A fixed anchor is needed for the extension spring that holds a motorcycle's side stand up or down. It stands square on a 9.53 mm steel plate, in a 6.1 mm through hole whose centre is 22.3 mm from the leg's pivot. From that centre on, away from the pivot, the plate bends back from the anchor, with an outer radius of 24 mm. The spring's hook, of 2.8 mm wire with a 7.6 mm inside width, must sit 36.5 mm above the plate to pass over the pivot bolt. It pulls with 125 to 240 N, nearly parallel to the plate, and swings round the anchor as the leg moves. The leg's fork sweeps to 14 mm from the pivot. Expect road salt and vibration, and plan for 40,000 a year.

The pull of 240 N at 36.5 mm bends the post with 8.8 N m. An 8 mm shank bears about 175 MPa from that at its base, and still leaves over 4 mm to the sweeping fork. I use C10C wire: it heads cold and welds readily.

The blank is cut from wire, and its stub is extruded in one blow to 6 mm diameter and 8 mm long. The shoulder above the stub sits on the flat of the plate with the half nearer the pivot, and so sets the height. Under the other half the bend leaves a gap that grows to 0.3 mm, which the weld bridges. The stub places the post for welding without coming through the back.

The post is 42 mm high, with a groove turned 5.5 mm below the top. The groove's root is 5 mm, so the hook drops in and can turn. Its sides have a 2.5 mm radius, which spares both the wire and the post a sharp corner. The top edge has a 0.5 mm chamfer. The post is tumbled, welded to the plate and only then coated black, together with it.

The model, in CadQuery:

```python
"""Spring post."""

import cadquery as cq

POST_D = 8
POST_H = 42
POST_GROOVE = (5, 2.5, 5.5)
STUB_D, STUB_L = 6, 8  # places the post for welding
GROOVE_R, ANCHOR_BREAK = 2.5, 0.5


def grooved_shank(d, height, groove):
    root, floor, below = groove
    shank = cq.Workplane("XY").circle(d / 2).extrude(height)
    shank = shank.faces(">Z").edges().chamfer(ANCHOR_BREAK)
    ring = (
        cq.Workplane("XZ")
        .moveTo(root / 2 + GROOVE_R, height - below)
        .slot2D(floor + 2 * GROOVE_R, 2 * GROOVE_R, 90)
        .revolve(360, (0, 0, 0), (0, 1, 0))
    )
    return shank.cut(ring)


stub = cq.Workplane("XY").circle(STUB_D / 2).extrude(-STUB_L)
post = grooved_shank(POST_D, POST_H, POST_GROOVE).union(stub)

result = post
```
